At each end of a solar panel's series circuit, the last cell's 5.9 A must pass from three solder pads to a collecting ribbon that lies behind the same cell. Measure inward from the cell's edge: the pads run from 0 to 6 mm, at 38 mm centres, and the ribbon is 12 mm wide with its centre line at 42 mm, parallel to the edge.

From 6 mm inward an insulating mask, 0.15 mm thick, covers the cell. The part lies on the mask, under the ribbon, and only 0.45 mm is free between mask and backsheet for both. Metal grows more than silicon between -40 and +85 °C, and the pads mustn't be torn. The yearly need is 40,000.

One flat comb collects all three pads and presents a single edge to the ribbon. It is stamped from 0.15 mm copper foil and tinned, which leaves 0.3 mm for the ribbon and the film over it.

The three teeth are 4 mm wide, 1.8 mm² together, so they run at 3.3 A/mm². Each is free for 30 mm between its pad and the ribbon's edge, and this length bends slightly as the copper grows. The spine is 80 x 4 mm and centred at 42 mm, wholly under the ribbon. It can be that narrow because the ribbon soldered along it carries the collected current.

The comb has no step. Solder fills the 0.15 mm between the pads and the level of the mask.

CAD program (OpenSCAD, mm):

```openscad
// Output connector.

$fn = 96;

FOIL_T = 0.15;
PAD_PITCH = 38;
TAB_W = 4;
BUS_IN = 42;
COMB_L = 2 * PAD_PITCH + TAB_W;

// Three tabs from the last cell's pads inward to a spine under the ribbon; their free length takes up heat strain.
module comb_outline(reach) {
    translate([0, reach])
        square([COMB_L, TAB_W], center = true);
    for (x = [-PAD_PITCH, 0, PAD_PITCH])
        translate([x - TAB_W / 2, 0])
            square([TAB_W, reach]);
}

linear_extrude(height = FOIL_T)
    comb_outline(BUS_IN);
```
